- Holds a servo motor in line with a machine plate, with the shaft coupling between them. The motor's face is z = 0, the machine's mounting face z = -95 mm.
- Motor: pilot 80 j6, 2.8 mm high; four M6 x 30 screws on a 100 mm circle at 45°, put through its 10 mm flange from behind into lock nuts, on washers 12 mm across and 1.6 mm thick, inside the frame.
- Machine: centring collar 47 f7, 5 mm high; a 10 mm plate with four M6 x 20 screws and 1.6 mm washers on a 40 mm square, entered from the machine's side.
- The coupling is 40 mm across, and its screw head sweeps 43 mm. That screw lies at z = -22 and is tightened from the side.
- Loads: 11.1 N m about the axis, 420 N sideways at z = -20 mm, and the motor's 5.6 kg, centred at about z = 95 mm.
- Room: 135 mm high, 100 mm wide. Dry hall.
- 3,000 a year.

The coupling screw must be reached from the side, so I make an open frame: two 8 mm end plates joined by two 10 mm walls, with a 100 x 79 mm window right through. A hollow 6061 profile brings that window with it. I saw it to length and mill the rest. The window also leaves the coupling within a hand's reach on both sides, at up to 5,000 rpm. Screwed-on guards must close both 100 x 79 mm openings before the motor runs. Each side has four M4 threads for them, 10 mm deep: two in the straight part of each wall's 10 mm edge, at z = -32 and -80 mm. The guards are pieces of their own, which I ask of the machine's designer. At the motor the guards must step out over the nuts and washers, which reach 41.4 mm to the side; the room allows 50 mm. They need cheeks there, to close the gap that the step leaves over each wall.

The body is 65 mm wide, but the motor's screws lie 35.4 mm off the axis, outside it. It therefore flares to 90 mm at the motor, in a 16 mm radius.

420 N sideways and the motor's weight of 55 N, at worst both downward, load each wall with 237 N across and 176 N along. At the machine's screws that makes 16.5 N m on 28 mm of plate width, or 55 MPa, which 6061-T6 carries easily.

The recess is 80.03 mm and 3.5 mm deep, so the pilot centres but never bottoms. It is finished in one set-up with the 47 mm bore. The machine's screws enter from outside, so that plate is tapped. Tumbling and anodising finish it.

The part in FreeCAD (millimetres):

```python
"""Bracket."""

import math
import FreeCAD as App
import Part
from FreeCAD import Vector

LEAD_IN = 0.5
STOCK = 0.5  # on the profile's faces toward motor and machine, milled off
CLEAR = {3: 3.4, 4: 4.5, 6: 6.6}
BOLT_CIRCLE = 100
PILOT_D = 80
BOLT_AT = BOLT_CIRCLE / 2 * math.cos(math.radians(45))
BOLTS = [(sx * BOLT_AT, sy * BOLT_AT) for sx, sy in ((1, 1), (-1, 1), (-1, -1), (1, -1))]
BRACKET_L, BRACKET_H, BRACKET_W, BRACKET_FLANGE_W = 95, 120, 65, 90
BRACKET_PLATE, BRACKET_WALL, BRACKET_FLARE, BRACKET_BEVEL = 8, 10, 16, 2
BRACKET_CORNER, WINDOW_CORNER = 2.5, 4
RECESS_D, RECESS_DEPTH, HUB_PASSAGE = PILOT_D + 0.03, 3.5, 60
MACHINE_BORE, MACHINE_SQUARE, MACHINE_THREAD = 47, 40, 6
MACHINE_HOLES = [(sx * MACHINE_SQUARE / 2, sy * MACHINE_SQUARE / 2) for sx, sy in ((1, 1), (-1, 1), (-1, -1), (1, -1))]
GUARD_THREAD, GUARD_DRILL, GUARD_TAPPED, GUARD_DRILLED = 4, 3.3, 10, 12.5
GUARD_HOLES = [(sy * (BRACKET_H - BRACKET_WALL) / 2, z) for sy in (1, -1) for z in (-32, -80)]  # y and z, in the walls' edges
FLARE_STEP = (BRACKET_FLANGE_W - BRACKET_W) / 2
FLARE_FROM = -BRACKET_PLATE - math.sqrt(BRACKET_FLARE**2 - (BRACKET_FLARE - FLARE_STEP) ** 2)


def half_section(points):
    corners = [Vector(d / 2, 0, z) for d, z in points]
    return Part.Face(Part.makePolygon(corners + corners[:1]))


def rounded_block(y0, y1, z0, z1, radius):
    """Block across the bracket, its edges along X rounded."""
    block = Part.makeBox(2 * BRACKET_FLANGE_W, y1 - y0, z1 - z0, Vector(-BRACKET_FLANGE_W, y0, z0))
    return block.makeFillet(radius, [e for e in block.Edges if abs(e.CenterOfMass.x) < 0.001])


BRACKET_PROFILE = rounded_block(-BRACKET_H / 2, BRACKET_H / 2, -BRACKET_L - STOCK, STOCK, BRACKET_CORNER)
BRACKET_WINDOW = rounded_block(BRACKET_WALL - BRACKET_H / 2, BRACKET_H / 2 - BRACKET_WALL, BRACKET_PLATE - BRACKET_L, -BRACKET_PLATE, WINDOW_CORNER)

half_angle = math.acos((BRACKET_FLARE - FLARE_STEP) / BRACKET_FLARE) / 2
flare_mid = (BRACKET_W / 2 + BRACKET_FLARE * (1 - math.cos(half_angle)), FLARE_FROM + BRACKET_FLARE * math.sin(half_angle))
half = [(BRACKET_W / 2, -BRACKET_L), (BRACKET_W / 2, FLARE_FROM), flare_mid, (BRACKET_FLANGE_W / 2, -BRACKET_PLATE), (BRACKET_FLANGE_W / 2, 0)]
right = [Vector(x, -BRACKET_H / 2, z) for x, z in half]
left = [Vector(-x, -BRACKET_H / 2, z) for x, z in half]
section = Part.Wire([
    Part.LineSegment(left[0], right[0]).toShape(),
    Part.LineSegment(right[0], right[1]).toShape(),
    Part.Arc(right[1], right[2], right[3]).toShape(),
    Part.LineSegment(right[3], right[4]).toShape(),
    Part.LineSegment(right[4], left[4]).toShape(),
    Part.LineSegment(left[4], left[3]).toShape(),
    Part.Arc(left[3], left[2], left[1]).toShape(),
    Part.LineSegment(left[1], left[0]).toShape(),
])
bracket = Part.Face(section).extrude(Vector(0, BRACKET_H, 0))
rims = [e for e in bracket.Edges if abs(e.CenterOfMass.y) > BRACKET_H / 2 - 1 and abs(e.CenterOfMass.x) > BRACKET_W / 2 - 1]
bracket = bracket.makeChamfer(BRACKET_BEVEL, rims)
bracket = bracket.common(BRACKET_PROFILE)
bracket = bracket.cut(BRACKET_WINDOW)

bores = [(0, 0), (RECESS_D + 2 * LEAD_IN, 0), (RECESS_D, -LEAD_IN), (RECESS_D, -RECESS_DEPTH), (HUB_PASSAGE, -RECESS_DEPTH), (HUB_PASSAGE, -BRACKET_L / 2),
         (MACHINE_BORE, -BRACKET_L / 2), (MACHINE_BORE, LEAD_IN - BRACKET_L), (MACHINE_BORE + 2 * LEAD_IN, -BRACKET_L), (0, -BRACKET_L)]
bracket = bracket.cut(half_section(bores).revolve(Vector(0, 0, 0), Vector(0, 0, 1), 360))

for x, y in BOLTS:
    bracket = bracket.cut(Part.makeCylinder(CLEAR[6] / 2, BRACKET_PLATE, Vector(x, y, -BRACKET_PLATE)))
for x, y in MACHINE_HOLES:
    bracket = bracket.cut(Part.makeCylinder(MACHINE_THREAD / 2, BRACKET_PLATE, Vector(x, y, -BRACKET_L)))
for side in (1, -1):  # for the guards over the window
    for y, z in GUARD_HOLES:
        start, inward = Vector(side * BRACKET_W / 2, y, z), Vector(-side, 0, 0)
        bracket = bracket.cut(Part.makeCylinder(GUARD_THREAD / 2, GUARD_TAPPED, start, inward))
        bracket = bracket.cut(Part.makeCylinder(GUARD_DRILL / 2, GUARD_DRILLED, start, inward))

result = bracket.removeSplitter()
Part.show(result)
```
